The upper end of a gripper's air cylinder hangs on a spherical rod end, which must be held at a distance from the frame plate. This spacer does that.

From the frame's front face, the ball's centre must lie at 22 mm. The ball is 9 mm wide, with flat faces 9 mm across and a 6 mm bore. Its housing is 6.75 mm thick, 20 mm across, and has to stay free to tilt and turn by a few degrees. An M6 bolt already stands fast in the frame. It runs through spacer and ball, and a nut on its end is tightened to 6 N m.

The cylinder pulls or pushes sideways on the ball with up to 188 N, several times a minute. The joint must not work loose under that. Quantity: 120 a year.

Half the ball's width off 22 mm leaves a length of 17.5 mm. The part is a plain sleeve with a 6.6 mm bore for the M6 bolt, turned from free-cutting steel bar, with the foot faced in a second chucking so that it stands square.

The bolt alone would bend under a load 22 mm out. Clamped, the sleeve takes it. The moment at the frame is 188 × 22 = 4.1 N m. The nut's 6 N m gives roughly 5 kN of clamp, and a foot 14 mm across then lifts only above 5 kN × 2.1 mm, about 10.7 N m. So the joint stays closed.

At the other end only the ball may be touched. The last 2 mm are therefore turned down to 9 mm, the width of the ball's flat, with a cone back to full diameter. That puts the shoulder 3.1 mm from the housing, which can tilt freely. The clamp presses the neck with 5,000 N / 29 mm², about 170 MPa. The side load acts 6.5 mm beyond the shoulder and adds 188 × 6.5 / 51 mm³, about 24 MPa, so the sleeve's highest stress is about 194 MPa.

The model, in build123d:

```python
"""Anchor spacer."""

from build123d import *

CLEARANCE = {3: 3.4, 5: 5.5, 6: 6.6, 8: 9}  # holes for metric screws
AXIS_Z = 22  # the ball's centre above the frame; the air cylinder's square body then clears the frame by 1.2, however it rolls
BALL_W = 9
ANCHOR_SPACER_D, ANCHOR_NECK_D, ANCHOR_NECK_H = 14, 9, 2
ANCHOR_SPACER_H = AXIS_Z - BALL_W / 2


def anchor_spacer_profile():
    bore, body, neck = CLEARANCE[6] / 2, ANCHOR_SPACER_D / 2, ANCHOR_NECK_D / 2
    shoulder = ANCHOR_SPACER_H - ANCHOR_NECK_H
    return [(bore, 0), (body, 0), (body, shoulder - (body - neck)), (neck, shoulder), (neck, ANCHOR_SPACER_H), (bore, ANCHOR_SPACER_H)]


profile = anchor_spacer_profile()

with BuildPart() as piece:
    with BuildSketch(Plane.XZ):
        Polygon(*profile, align=None)
    revolve(axis=Axis.Z)

result = piece.part
```
